On each axle of a small four-wheeled robot, a sealed 6003 bearing is clamped between two chain-wheel hubs; on some axles a plain spacer of the same size, in aluminium 6061-T6, replaces one of them. A distance piece belongs on either side of it, so that the hubs keep clear of the bearing's outer ring and seal. That makes eight in all.

The gap to fill is 4.0 mm. The axle measures 17.01 mm on one side of the bearing and 16.98 on the other, and the same piece should slip over both. The bearing's inner ring is 22.8 mm across, and only that ring may be touched. The hubs are 28 mm across, with a 0.5 mm chamfer at their 17 mm bore. Hubs and spacers have a keyway 5 mm wide, which reaches 10.8 mm from the axis.

An M8 screw clamps the whole row; allow 10 kN. The piece turns with the axle and carries no torque.

Only the inner ring may be touched, so the outside must stay below 22.8 mm. I take 21, which keeps 0.9 mm from the ring's edge all round. The bore is 17.2, loose on either shaft size, because the piece only has to keep distance and needs no centring.

Against the hub, the chamfers leave a contact from 18.0 to 20.4 mm, about 72 mm². The keyway cuts across it and takes 6 mm², which leaves 66 mm². At 10 kN that is some 151 MPa. C45 takes it with a good margin, and the aluminium spacer, which yields at some 240 MPa, takes it too. The faces stay flat, so the clamping force isn't lost.

The ring is turned and bored from bar, then faced on both sides to 4.0 mm. The faces have to be parallel, or the screw would cock the bearing. The edges are broken by only 0.3 mm; more would eat into the narrow contact. A black finish holds off rust.

CAD program (build123d, mm):

```python
"""Bearing ring."""

from build123d import *

LEAD_IN = 0.5
AXLE_D = 17
COLLAR_D = 21
RING_L = 4


def sleeve(outer, bore, length, edge=LEAD_IN):
    """The corners of a plain sleeve with its edges broken."""
    a, b = bore / 2, outer / 2
    return [(a + edge, 0), (b - edge, 0), (b, edge), (b, length - edge), (b - edge, length), (a + edge, length), (a, length - edge), (a, edge)]


outline = sleeve(COLLAR_D, AXLE_D + 0.2, RING_L, 0.3)

with BuildPart() as solid:
    with BuildSketch(Plane.XZ):
        with BuildLine():
            Polyline(outline, close=True)
        make_face()
    revolve(axis=Axis.Z)

result = solid.part
```
